This piece joins a swivelling wheel unit to the 20 mm deck of a 30 t cart, and passes on 65 kN upward and, in a skid, 17 kN m of tilt. Around the swivel axis it takes, from below, a slewing ring's inner race (200 x 280 mm, eight M16 on 236 mm), two 25 mm stop-pin shanks at radius 215 mm and ±123°, a 38 mm encoder at radius 220.5 mm and 150°, whose plate has two M6 screws 15 mm further out and 40 mm to each side, and limit switches at ±110°, each with two M4 screws at radii 242 and 256 mm; from above, a hatch with two M10 on 232 mm and an oil union's 20 mm wide arm, reaching 114 mm out at 0°. Two 12 mm looms and a 14 mm hose must enter at 180° between deck and ring, and the yearly need is 120.

I use a 540 mm disc of 30 mm S355 with a 200 mm bore. It is plasma-cut and then milled where accuracy matters. Screws hold it under the deck, since a weld would warp the ring's seat.

That seat is a recess, 280 mm wide and 3 mm deep, which centres the race. Eight M16 threads on a 340 mm circle take the deck screws. The tilt loads the worst one with 4 x 17 kN m / (8 x 0.34 m) = 25 kN, well within an M16 of class 10.9.

Looms and hose run in a duct 60 mm wide and 20 mm deep, milled in the top and closed by the deck. Only 7 mm remains under it at the ring's seat, so both M16 circles start at 22.5° and straddle the duct.

The encoder sits in a 46 mm slot open to the rim, which lets it slide to set its mesh. The union's arm floats in a notch 23 mm wide, so it stops turning without being clamped.

The model, in build123d:

```python
"""Wheel pad. Screwed under the deck, so that no weld warps the ring's seat; the deck closes the duct for hose and looms from above."""

import math
from build123d import *

PAD_T = 30
RING_IN = 200
RING_RACE = 280
PAD_SEAT = 3
PAD_D, DUCT_W, DUCT_H = 540, 60, 20
SWIVEL = 115
SWITCH_ANGLE = 110
STOP_R = 215
STOP_D = 30
STOP_SHANK = 25
STOP_ANGLE = SWIVEL + 2 * math.degrees(math.asin(STOP_D / 2 / STOP_R))
SWITCH_SCREW_R = (242, 256)
MODULE = 3
RING_TEETH, ENCODER_TEETH, ENCODER_ANGLE = 126, 21, 150
ENCODER_R = MODULE * (RING_TEETH + ENCODER_TEETH) / 2
ENCODER_D = 38
ENCODER_FEET = [(15, -40), (15, 40)]
ARM_NOTCH = (60, 23)
PORT_PITCH = 1.5


def circle(d, count, start=0):
    """Points on a bolt circle."""
    return [polar(d / 2, start + 360 * k / count) for k in range(count)]


def polar(r, angle):
    return r * math.cos(math.radians(angle)), r * math.sin(math.radians(angle))


def spot(place, *xyz):
    return list((place * Pos(*xyz)).position)


RING_SCREWS = circle(236, 8, 22.5)
PAD_SCREWS = circle(340, 8, 22.5)
UNIT_HATCH_SCREWS = circle(232, 2, 90)
DRAIN_D = 6.5
PAD_HOLD_DOWNS = circle(480, 4, 45)
FIXED_STOPS = [polar(STOP_R, s * STOP_ANGLE) for s in (1, -1)]
SWITCH_SCREWS = [polar(r, s * SWITCH_ANGLE) for s in (1, -1) for r in SWITCH_SCREW_R]
ENCODER = Rot(0, 0, ENCODER_ANGLE) * Pos(ENCODER_R, 0, 0)
ENCODER_PAD_SCREWS = [tuple(spot(ENCODER, x, y, 0)[:2]) for x, y in ENCODER_FEET]
PITCH = {3: 0.5, 4: 0.7, 5: 0.8, 6: 1, 8: 1.25, 10: 1.5, 12: 1.75, 16: 2, 18: PORT_PITCH, 22: 1.5, 30: 1.5, 36: 4}
TAP_DEPTH = {"drum": 12, "key": 14, "wheel": 20, "cheek": 36, "horn": 7, "switch": 10, "clip": 10, "nipple": 8}
LEAD_IN = 1
BASE = (Align.CENTER, Align.CENTER, Align.MIN)
HANG = (Align.CENTER, Align.CENTER, Align.MAX)
CUT = Mode.SUBTRACT


def openings(points, d):
    with Locations(*points):
        Circle(d / 2, mode=CUT)


def post(points, d, z0, z1, mode=Mode.ADD, on=Location()):
    with Locations(*[on * Pos(x, y, z0) for x, y in points]):
        Cylinder(d / 2, z1 - z0, align=BASE, mode=mode)


def holes(points, d, z0, z1, on=Location()):
    post(points, d, z0, z1, CUT, on)


def drill_point(d):
    return d / 2 / math.tan(math.radians(59))


def blind(face, points, d, depth):
    """Drilled holes that end in the drill's point, in the face whose z points out of the piece."""
    holes(points, d, -depth, 0, face)
    with Locations(*[face * Pos(x, y, -depth) * Rot(180, 0, 0) for x, y in points]):
        Cone(d / 2, 0, drill_point(d), align=BASE, mode=CUT)


def core(m):
    return round(m - PITCH[m] + 0.01, 1)


def tapped(face, points, m, depth):
    blind(face, points, core(m), depth + 3 * PITCH[m])
    holes(points, m, -depth, 0, face)


def seat_bore(face, at, d, depth, edge=LEAD_IN):
    """A bored seat with its lead-in."""
    holes([at], d, -depth, 0, face)
    with Locations(face * Pos(*at)):
        Cone(d / 2, d / 2 + edge, edge, align=HANG, mode=CUT)


def under(z):
    """A face that looks down; a pattern on it is mirrored in y."""
    return Pos(0, 0, z) * Rot(180, 0, 0)


def flipped(points):
    return [(x, -y) for x, y in points]


def pad_outline():
    with BuildSketch() as s:
        Circle(PAD_D / 2)
        openings([(0, 0)], RING_IN)
        with Locations(ENCODER * Pos(PAD_D / 8, 0)):
            SlotCenterToCenter(PAD_D / 4, ENCODER_D + 8, mode=CUT)
    return s.sketch


DUCT_X, DUCT_L = -(PAD_D + RING_IN) / 4, (PAD_D - RING_IN) / 2 + 2 * DUCT_W

with BuildPart() as p:
    extrude(pad_outline(), amount=PAD_T)
    seat_bore(under(0), (0, 0), RING_RACE, PAD_SEAT)
    with BuildSketch(Plane.XY.offset(PAD_T)):
        with Locations((DUCT_X, 0)):
            SlotOverall(DUCT_L, DUCT_W)
        with Locations((RING_IN / 2, 0)):
            SlotOverall(*ARM_NOTCH)
    extrude(amount=-DUCT_H, mode=CUT)
    holes(RING_SCREWS + PAD_SCREWS, 16, 0, PAD_T)
    holes(UNIT_HATCH_SCREWS, 10, 0, PAD_T)
    holes(FIXED_STOPS, STOP_SHANK, 0, PAD_T)
    holes(ENCODER_PAD_SCREWS, 6, 0, PAD_T)
    holes(PAD_HOLD_DOWNS, DRAIN_D, 0, PAD_T)
    tapped(under(0), flipped(SWITCH_SCREWS), 4, TAP_DEPTH["switch"])

result = p.part
```
